Stands under a drone's rear motor pod and closes the pod from below. Datum: rotor axis and the pod's top face; x points away from the craft, z up; mm.

- **Pod:** round opening Ø27 at z -14. Two screw posts at y ±11.2 end at z -11.4, for 2.2 mm screws. Four Ø3 rests by the pod's wall end level with them, at x 9.5, y ±8.6 and at x -10.9, y ±6.8.
- **Floor:** z -62. The foot stands nearer the craft, at x -5.
- **Foot:** a rubber pad Ø8.8, 2.5 high, with a Ø6.15 stem to be glued in.
- **Inside:** a lamp board 7.5 x 10, with its lower face at z -10.4, and a clear light guide 3.4 wide that leaves at x 11. One leg also holds a compass strip 14 long, with its lead.
- **Air:** the motor's cooling air must get out.
- **Load:** the whole craft on one foot, 12 N, with 6 N sideways.
- Outdoors; 10,000 a year.

Leg and lid are one moulding in PA6-GF30, which is tough and stiff enough for a thin tube.

The leg leans 10.5° to put its foot where it is wanted. It tapers from Ø12 at the pod to Ø8.8 at the pad and is hollow, with walls of 1.2 to 1.4 mm. The bore takes the pad's stem below, and the compass and its lead above. Bending is worst under the flange: 6 N x 49 mm plus 12 N x 9 mm is about 400 N mm, over 110 mm³, or 3.6 MPa.

The flange is Ø25.9 and 1.6 mm thick, and bears on the two posts and on the four rests, which keep the leg from rocking about the line of its screws. Its screw slots are open at the rim. Three Ø4.5 holes let the air out, a window passes the light guide, and two 1 mm ledges carry the lamp board.

Rim and holes lean with the leg, so that the mould can open along the leg without slides. The ledges' inner ends slope by 12° for the same reason, from x 7.6 at the flange to x 7.8 at the top: upright ends would be undercut by 1 mm x tan 10.5°, or 0.19 mm.

The part in FreeCAD (millimetres):

```python
"""Rear leg."""

import math
import FreeCAD as App
import Part
from FreeCAD import Vector

DATUM_Z = 5  # heights count from a datum this far above the floor; the legs are longer by as much, so that the camera's hood swings clear of the ground
REAR_MOTOR = (136, 135, 57)  # top of the pod
BOND = 0.25
CLEAR_D = 2.4
POD_H = 14
POD_ROOM = 27
LEG_TOP_X, LEG_LEAN, LEG_D, LEG_WALL, FOOT_D, FOOT_H, FOOT_STEM, LEG_FLANGE_T, LEG_SCREW_Y, LEG_SINK = 3.5, 10.5, 12, 1.3, 8.8, 2.5, 6.4, 1.6, 11.2, 1
LIGHT, LIGHT_W = [(10.3, -11.4), (12, -11.4), (11.7, -13), (13, -13), (13, -14.1), (14.5, -14.1), (14.5, -15), (9.4, -25), (7.3, -25)], 3.4  # x, z from the pod's top
LAMP_AT = (8.6, 0, -9.4)
THIN_BOARD_T = 1
MOTOR_PCD = 16
SIDES = (1, -1)


def ring(d, count, start=0):
    return [(d / 2 * math.cos(a), d / 2 * math.sin(a)) for a in (math.radians(start + 360 * k / count) for k in range(count))]


lean = math.radians(LEG_LEAN)
length = (DATUM_Z + REAR_MOTOR[2] - POD_H) / math.cos(lean) - FOOT_H - 0.5
under, way = LEG_SINK - POD_H, Vector(math.sin(lean), 0, math.cos(lean))
floor, slant = under + LEG_FLANGE_T, LEG_FLANGE_T / way.z
foot = Vector(LEG_TOP_X, 0, -POD_H) - way * length

leg = Part.makeCone(FOOT_D / 2, LEG_D / 2 + 0.1, length + 3, foot, way)
leg = leg.cut(Part.makeBox(40, 40, -under, Vector(-20, -20, under)))

# flange, with a slot open to the rim for each screw
r, w = POD_ROOM / 2 - 0.55, (CLEAR_D + 0.2) / 2
rim = math.sqrt(r**2 - w**2)
outline = []
for s in SIDES:
    a, b = Vector(s * w, s * rim, 0), Vector(s * w, s * LEG_SCREW_Y, 0)
    c, d = Vector(-s * w, s * LEG_SCREW_Y, 0), Vector(-s * w, s * rim, 0)
    outline += [
        Part.Arc(Vector(s * w, -s * rim, 0), Vector(s * r, 0, 0), a).toShape(),
        Part.LineSegment(a, b).toShape(),
        Part.Arc(b, Vector(0, s * (LEG_SCREW_Y - w), 0), c).toShape(),
        Part.LineSegment(c, d).toShape(),
    ]
profile = Part.Face(Part.Wire(outline))
openings = []
for angle in (135, 180, 225):  # the motor's air leaves here
    x, y = ring(MOTOR_PCD + 1, 1, angle)[0]
    openings.append(Part.Face(Part.Wire(Part.makeCircle(2.25, Vector(x, y, 0)))))
openings.append(Part.makePlane(2, LIGHT_W + BOND, Vector(LIGHT[2][0] - 0.7 - 1, -(LIGHT_W + BOND) / 2, 0)))
profile = profile.cut(openings).Faces[0]
profile.translate(Vector(-slant * way.x / 2, 0, under))
leg = leg.fuse(profile.extrude(way * slant)).removeSplitter()

inner, outer, top = LAMP_AT[0] - 1, LAMP_AT[0] + 2.9, LAMP_AT[2] - THIN_BOARD_T
slope = (top - floor) * math.tan(math.radians(LEG_LEAN + 1.5))
for s in SIDES:  # ledges of the lamp board; their inner ends lean a little more than the leg, so that the mould opens along it
    points = [(inner, floor), (outer, floor), (outer, top), (inner + slope, top), (inner, floor)]
    ledge = Part.Face(Part.makePolygon([Vector(x, s * 4, z) for x, z in points]))
    leg = leg.fuse(ledge.extrude(Vector(0, s * 1.4, 0))).removeSplitter()

leg_bore = Part.makeCone(FOOT_STEM / 2, LEG_D / 2 - LEG_WALL + 0.1, length + 5, foot, way)

result = leg.cut(leg_bore).removeSplitter()
Part.show(result)
```
